The bottle holder on a camp chair is a cloth wall sewn to a flat panel, and it needs a floor. Datum: the panel's face at the holder's middle.

Inside, the wall's two flanks are 103 mm apart. They run straight out to 21.6 mm from the panel and join in a half circle of 51.5 mm radius. The wall's own ends are turned inward on the panel and sewn there, which leaves 78 mm of bare panel between them.

The floor carries a bottle of about 0.6 kg, often dropped in, and is wet from condensation. 50,000 a year.

The floor is cut to the wall's inside, 103 mm wide with a 51.5 mm round front, so that it holds the wall in shape as well as carrying the bottle. The bottle rests with 6 N; dropped 100 mm and stopped within 10 mm, it pulls with 65 N on average and about 130 N at the peak. Coated polyester, 1 mm thick, is enough, as a strip 50 mm wide bears over 1000 N.

Its two edges need different joints. On the straight side the cloth turns up through a 3 mm crease into a 10 mm lap, which is stitched flat to the panel; a raw edge there would have nothing to sew through. The lap is only 76 mm wide, so it fits between the wall's turned-in ends with 1 mm free on each side, and the layers don't pile up under the needle.

The round edge gets no lap, as a turned-up curve would pucker. Binding tape folded round the outside joins it to the wall. One die cuts the whole outline.

The part in CadQuery (millimetres):

```python
"""Pocket floor. Its straight edge turns up and is sewn to the panel; tape laps its round edge onto the wall.

The origin is in the middle of the lap's cloth, 0.6 mm out from the panel's face, and level with the floor's underside.
"""

from math import sqrt
import cadquery as cq

CLOTH = 1
LAP = 10
CREASE = 3
BOTTLE_R = 52
BOTTLE_RUN = 18
FLOOR_LAP_W = 2 * (BOTTLE_R - CREASE - LAP - CLOTH)


def floor_outline():
    """Inside the bottle pocket's wall; Y runs out from the panel."""
    r = BOTTLE_R - CLOTH / 2
    round_y = BOTTLE_RUN + CREASE
    return (
        cq.Workplane("XY")
        .moveTo(-r, CREASE)
        .lineTo(r, CREASE)
        .lineTo(r, round_y)
        .threePointArc((0, round_y + r), (-r, round_y))
        .close()
    )


def folded_lap():
    """The straight edge's lap, turned up through the crease."""
    outer, inner = CREASE + CLOTH / 2, CREASE - CLOTH / 2
    y, z = CREASE, CREASE + CLOTH / 2  # centre of the crease
    top = z + LAP
    return (
        cq.Workplane("YZ")
        .moveTo(y, z - outer)
        .threePointArc((y - outer * sqrt(0.5), z - outer * sqrt(0.5)), (y - outer, z))
        .lineTo(y - outer, top)
        .lineTo(y - inner, top)
        .lineTo(y - inner, z)
        .threePointArc((y - inner * sqrt(0.5), z - inner * sqrt(0.5)), (y, z - inner))
        .close()
        .extrude(FLOOR_LAP_W / 2, both=True)
    )


result = floor_outline().extrude(CLOTH).union(folded_lap())
```
